- Upright shaft that two air-driven racks turn by 180°, to and fro; it carries a turntable.
- Datum: shaft axis; z = 0 at the top of the lower bearing.
- Lower bearing: 8 x 16 x 5 mm, below z = 0; it comes with the shaft.
- Racks: module 1, 20°, one on each side, pitch lines 10 mm from the axis, tooth tips 18 mm apart, centred at z = 4, about 10 mm wide at the pitch line. The shaft is lowered between them.
- A loose ring, bore 12.1 mm, rests on the shaft at z = 14 and carries the main bearing.
- Turntable hub: bore 12 mm from z = 16.6 to 28.5, keyway 4 mm wide. A washer on its top takes an M4 screw that pulls hub and shaft together.
- Damper: square bore of 6 mm, z = -16 to -7. Floor at z = -16.5.
- Load: 121 N from each rack, both in the same direction on a stop; 1.2 N·m.
- Grease, clean room. 40 a year.

Pitch lines 10 mm out and module 1 give 20 teeth. With about 7 mm of shared width, 121 N bends a tooth to 121 / (7 x 1 x 0.32) = 54 MPa. That is low, so wear decides: 42CrMo4, turned and hobbed soft, then nitrided, with journal and spigot ground last.

The teeth run from z = 0.5 to 14, where their upper ends form the shoulder for the loose ring. Their lower ends are bevelled to the pitch circle, so they find the rack gaps as the shaft comes down.

Below is the 8 mm journal, with a 10 mm collar above the bearing and a circlip groove under it, then a 5.96 mm square for the damper. Above is an 11.98 mm spigot with a 4 mm keyway. The key sees at most 1.2 N·m / 6 mm = 200 N, about 22 MPa on its side. The spigot ends at z = 28, 0.5 mm under the washer, so the M4 screw clamps the hub and not the shaft's end. Undercuts at both ground shoulders let the wheel run out. Grinding between centres needs a centre at each end, and a sharp mouth on the M4 hole would leave the upper end without one. So the mouth has a 60° countersink, 6 mm across, cut before the shaft is nitrided. It takes 1.7 mm of the 9.5 mm thread and leaves 7.8 mm.

The model, in CadQuery:

```python
"""Pinion shaft. The brief's z = 0, the top of the lower bearing, is z = 19.5 here."""

from math import acos, cos, hypot, pi, radians, sin, tan
import cadquery as cq

PITCH = {2: 0.4, 2.5: 0.45, 3: 0.5, 4: 0.7, 5: 0.8, 6: 1}
CHIP_ROOM = 3  # pitches of plain hole under a blind thread
LEAD_IN = 0.5  # chamfer on what goes into a fit
MODULE, TEETH, PRESSURE_ANGLE, BACKLASH = 1, 20, 20, 0.04
PITCH_R, ROOT_FILLET = MODULE * TEETH / 2, 0.3 * MODULE
ADDENDUM, DEDENDUM = MODULE, 1.25 * MODULE
TIP_D = 2 * (PITCH_R + ADDENDUM)
MAIN_Z = 35.5
LOWER_ID = 8
LOWER_B = 5
LOWER_Z = 14.5
CLIP_ROOT = 7.6
CLIP_GROOVE = 0.9
CLIP_Z = LOWER_Z - CLIP_GROOVE
SHAFT_Z, SQUARE_TOP, SQUARE, SQUARE_PLAY, SQUARE_D = 4.5, 12.8, 6, 0.04, 7.6  # the square end drives the damper
CLAMP_T = 2
GEAR_Z, GEAR_TOP = 20, MAIN_Z - CLAMP_T
COLLAR_D, COLLAR_Z = 10, LOWER_Z + LOWER_B
SPIGOT_D, SPIGOT_PLAY, SPIGOT_TOP, SPIGOT_THREAD = 12, 0.02, 47.5, 9.5
UNDERCUT_W, UNDERCUT, CENTRE_D = 0.9, 0.2, 2.5  # ground between centres, with a run-out at both shoulders
THREAD_CENTRE_D = 6  # the upper centre, a 60 degree countersink in the M4 hole's mouth, cut before nitriding
KEY_B = 4
KEY_L = 10
KEY_IN = 2.5
KEY_Z = 41
KEYWAY_R = 0.2


def turned(*profile):
    """A solid of revolution about z, from (diameter, z) corners."""
    points = [(d / 2, z) for d, z in profile]
    return cq.Workplane("XZ").polyline(points).close().revolve(360, (0, 0, 0), (0, 1, 0))


def tapped(d, depth):
    """The room of a blind tapped hole below z = 0."""
    core, deep = d - PITCH[d], depth + CHIP_ROOM * PITCH[d]
    return turned((0, 0), (d, 0), (d, -depth), (core, -depth), (core, -deep), (0, -deep - 0.3 * core))


def ring(bore, outside, z, height):
    return cq.Workplane("XY", origin=(0, 0, z)).circle(outside / 2).circle(bore / 2).extrude(height)


def pinion_outline():
    """Involute teeth, one of them on +x."""
    base_r, root_r, tip_r = PITCH_R * cos(radians(PRESSURE_ANGLE)), PITCH_R - DEDENDUM, TIP_D / 2
    radii = [base_r + (tip_r - base_r) * (k / 4) ** 2 for k in range(5)]

    def involute(r):
        return tan(acos(base_r / r)) - acos(base_r / r)

    def flank(r, tooth, side):
        half = (pi * MODULE / 2 - BACKLASH) / (2 * PITCH_R) + involute(PITCH_R) - involute(max(r, base_r))
        angle = 2 * pi * tooth / TEETH + side * half
        return r * cos(angle), r * sin(angle)

    outline = cq.Workplane("XY", origin=(0, 0, GEAR_Z)).moveTo(*flank(root_r, 0, -1))
    for k in range(TEETH):
        outline = (
            outline.lineTo(*flank(base_r, k, -1))
            .spline([flank(r, k, -1) for r in radii[1:]], includeCurrent=True)
            .threePointArc(flank(tip_r, k, 0), flank(tip_r, k, 1))
            .spline([flank(r, k, 1) for r in radii[-2::-1]], includeCurrent=True)
            .lineTo(*flank(root_r, k, 1))
            .threePointArc(flank(root_r, k + 0.5, 0), flank(root_r, k + 1, -1))
        )
    return outline.close()


spigot = SPIGOT_D - SPIGOT_PLAY
pinion = turned(
    (0, SHAFT_Z + CENTRE_D * cos(radians(30))), (CENTRE_D, SHAFT_Z), (SQUARE_D - 4 * LEAD_IN, SHAFT_Z), (SQUARE_D, SHAFT_Z + 2 * LEAD_IN),
    (SQUARE_D, SQUARE_TOP), (LOWER_ID, SQUARE_TOP + (LOWER_ID - SQUARE_D) / 2), (LOWER_ID, COLLAR_Z), (COLLAR_D, COLLAR_Z),
    (COLLAR_D, GEAR_Z), (spigot, GEAR_Z), (spigot, SPIGOT_TOP - LEAD_IN), (spigot - 2 * LEAD_IN, SPIGOT_TOP),
    (THREAD_CENTRE_D, SPIGOT_TOP), (0, SPIGOT_TOP - THREAD_CENTRE_D * cos(radians(30))),
)
pinion = pinion.cut(
    cq.Workplane("XY", origin=(0, 0, SHAFT_Z))
    .circle(LOWER_ID)
    .rect(SQUARE - SQUARE_PLAY, SQUARE - SQUARE_PLAY)
    .extrude(SQUARE_TOP - SHAFT_Z)
)

gear = (
    pinion_outline()
    .extrude(GEAR_TOP - GEAR_Z)
    .edges("|Z")
    .filter(lambda e: hypot(e.Center().x, e.Center().y) < PITCH_R - ADDENDUM)
    .fillet(ROOT_FILLET)
)
pinion = pinion.union(gear)
# the teeth's lower ends are bevelled to the pitch circle, and slide in between the racks
pinion = pinion.cut(turned((2 * PITCH_R, GEAR_Z), (2 * PITCH_R + 4 * ADDENDUM, GEAR_Z), (2 * PITCH_R + 4 * ADDENDUM, GEAR_Z + 2 * ADDENDUM)))

for d, z in ((LOWER_ID, COLLAR_Z - UNDERCUT_W), (spigot, GEAR_TOP)):
    pinion = pinion.cut(ring(d - 2 * UNDERCUT, d + 2 * UNDERCUT, z, UNDERCUT_W))
pinion = pinion.cut(ring(CLIP_ROOT, COLLAR_D, CLIP_Z, CLIP_GROOVE))

keyway = (
    cq.Workplane("YZ", origin=(SPIGOT_D / 2, 0, KEY_Z))
    .slot2D(KEY_L, KEY_B, 90)
    .extrude(-KEY_IN)
    .faces("<X")
    .edges()
    .fillet(KEYWAY_R)
)
pinion = pinion.cut(keyway)
pinion = pinion.cut(tapped(4, SPIGOT_THREAD).translate((0, 0, SPIGOT_TOP)))

result = pinion
```
